Design the closed end of a small oil damper for a rover's suspension. It anchors the damper and holds the air that makes room for the rod. All distances run along the damper from the centre of its anchor pin.

The anchor pin is 4.95 mm in diameter and 6.2 mm long between its shoulders, and the damper swings on it. The damper body starts at 15 mm with a plain 10.8 mm nose and carries an M12 × 1 outside thread from 16 mm on. A spring collar on the same thread may come as near as 22 mm. A rubber bladder, with a rim 10.8 mm across and 1.5 mm thick, must be squeezed against the body's end to keep oil and air apart. The rod pushes in 0.22 cm³ over its full stroke.

Allow 320 N along the damper for the whole vehicle landing on one wheel. Outdoor use. Twenty a year, four to a vehicle.

Everything but the eye is round and on one axis, so the cap is turned from 6061-T6 bar. Two flats are then milled and the eye is reamed across them. Anodising against the weather comes last, so that it covers the flats and the eye too.

The flats leave 6 mm, which gives 0.2 mm of play between the pin's shoulders. The eye is 5 mm on the 4.95 mm pin, and 320 N over 5 × 6 mm is 11 N/mm².

The air chamber is 9 mm across and 7 mm deep, or 0.45 cm³. When the rod takes 0.22 cm³ of it, the pressure only about doubles. The chamber starts at 6.8 mm, leaving 4.3 mm of metal to the eye.

An 11 mm step at 13.8 mm holds the bladder's rim. The body's end stops at 15 mm, so 1.2 mm is left for a 1.5 mm rim, and screwing the cap on makes the seal.

The M12 × 1 thread runs from 16 to 22 mm inside a 15 mm outside diameter, and the cap ends where the collar may begin.

The model, in CadQuery:

```python
"""Damper cap."""

import cadquery as cq

EYE_W = 6
EYE_D = 5
COLLAR_AT = 22
SPRING_D = 15
AIR_AT, BLADDER_AT, DAMPER_BODY_AT = 6.8, 13.8, 15
C = 0.3

# (diameter, z), with both ends broken
DAMPER_CAP_OUT = [
    (11 - 2 * C, -5),
    (11, -5 + C),
    (11, 6),
    (SPRING_D, 6),
    (SPRING_D, COLLAR_AT - C),
    (SPRING_D - 2 * C, COLLAR_AT),
]
DAMPER_CAP_IN = [
    (0, -5),
    (0, AIR_AT),
    (9, AIR_AT),
    (9, BLADDER_AT),
    (11, BLADDER_AT),
    (11, DAMPER_BODY_AT + 1),
    (12, DAMPER_BODY_AT + 1),
    (12, COLLAR_AT),
]
CAP_FLATS = (-5, 5)

cap = (
    cq.Workplane("XZ")
    .polyline([(d / 2, z) for d, z in DAMPER_CAP_OUT + DAMPER_CAP_IN[::-1]])
    .close()
    .revolve(360, (0, 0, 0), (0, 1, 0))
)

# The damper's end with two flats and its eye
flat_depth = 8 - EYE_W / 2
flat_x = (8 + EYE_W / 2) / 2
flats = (
    cq.Workplane("XY", origin=(0, 0, CAP_FLATS[0]))
    .pushPoints([(flat_x, 0), (-flat_x, 0)])
    .rect(flat_depth, 16)
    .extrude(CAP_FLATS[1] - CAP_FLATS[0])
)
eye = cq.Workplane("YZ").circle(EYE_D / 2).extrude(8, both=True)

result = cap.cut(flats).cut(eye)
```
